Two facing covers close the sides of a linear axis and leave a slot along its top for the slider's 23 mm neck; this is the left one, and 200 are needed a year. Measured from the centre line and the mounting face, it stands on a ledge 18 mm up that ends 27 mm out, with M3 threads 22.5 mm out at 20, 122, 224, 326 and 406 mm from the motor housing, and it lies against end pieces 16.5 mm out, which have an M2.5 thread 26 mm up, 4.3 mm from each end of the 448 mm opening. Inside, a carriage passes 16 mm out and up to 43 mm high, while on top, 47 mm up, a steel strip 32 mm wide and 0.1 mm thick must lie flat and be held down by a 3 x 1 mm magnet strip against falling chips.

The cover is one constant section, 447.4 mm long, so it is extruded in 6063-T6, sawn and drilled. Turned end for end, the same profile makes the facing cover, and only the holes differ.

The wall is 2 mm thick, from 16.5 to 18.5 mm out, which leaves the carriage 0.5 mm. At the top a 3 mm lip reaches in to 12 mm from the centre. That makes a 24 mm slot for the 23 mm neck, and gives the strip 4 mm to lie on at each edge. The lip's underside, 44 mm up, clears the carriage by 1 mm. A groove 3 mm wide and 1 mm deep takes the magnet flush with the lip.

The 2 mm foot spreads to 26.8 mm, so M3 heads fit on it outside the wall. Each end stops 0.3 mm short, so the cover goes in without force.

The model, in CadQuery:

```python
"""X left cover."""

import cadquery as cq

CLEAR = {2.5: 2.9, 3: 3.4}  # ISO 273 medium holes
SIDE_WALL, SIDE_BEVEL, SIDE_SCREW_X = 2, 1.5, 4.3
FLUTE_W, FLUTE_DEEP, FLUTE_DROP = 2.5, 0.5, 3.5
LIP, COVER_FOOT, COVER_HEEL = 3, 2, 1.5  # the side cover's lip, its foot, and the bevel that clears the guide blocks
MAGNET_W, MAGNET_T = 3, 1

length, width, ledge, narrow, top, axis = 458, 54, 20, 37, 47, 26
strip, end_plate = 32, 10
ledge_screws, ledge_y = (20, 122, 224, 326, 406), 22.5
slot = 24

channel = narrow - 2 * SIDE_WALL
span, deck = length - end_plate, ledge - COVER_FOOT

out, inner, toe, magnet = narrow / 2, channel / 2, width / 2 - 0.2, strip / 2
flute = top - FLUTE_DROP
side_cover_section = [
    (inner, deck + COVER_HEEL), (inner + COVER_HEEL, deck), (toe, deck), (toe, ledge), (out, ledge),
    (out, flute - FLUTE_W), (out - FLUTE_DEEP, flute - FLUTE_W + FLUTE_DEEP),
    (out - FLUTE_DEEP, flute - FLUTE_DEEP), (out, flute), (out, top - SIDE_BEVEL), (out - SIDE_BEVEL, top),
    (magnet, top), (magnet, top - MAGNET_T), (magnet - MAGNET_W, top - MAGNET_T), (magnet - MAGNET_W, top),
    (slot / 2, top), (slot / 2, top - LIP), (inner, top - LIP),
]

end_holes = (
    cq.Workplane("XZ", origin=(0, out, 0))
    .pushPoints([(x, axis) for x in (SIDE_SCREW_X, span - SIDE_SCREW_X)])
    .circle(CLEAR[2.5] / 2)
    .extrude(SIDE_WALL)
)
ledge_holes = (
    cq.Workplane("XY", origin=(0, 0, deck))
    .pushPoints([(x, ledge_y) for x in ledge_screws])
    .circle(CLEAR[3] / 2)
    .extrude(COVER_FOOT)
)

result = (
    cq.Workplane("YZ", origin=(0.3, 0, 0))
    .polyline(side_cover_section)
    .close()
    .extrude(span - 2 * 0.3)
    .cut(end_holes)
    .cut(ledge_holes)
)
```
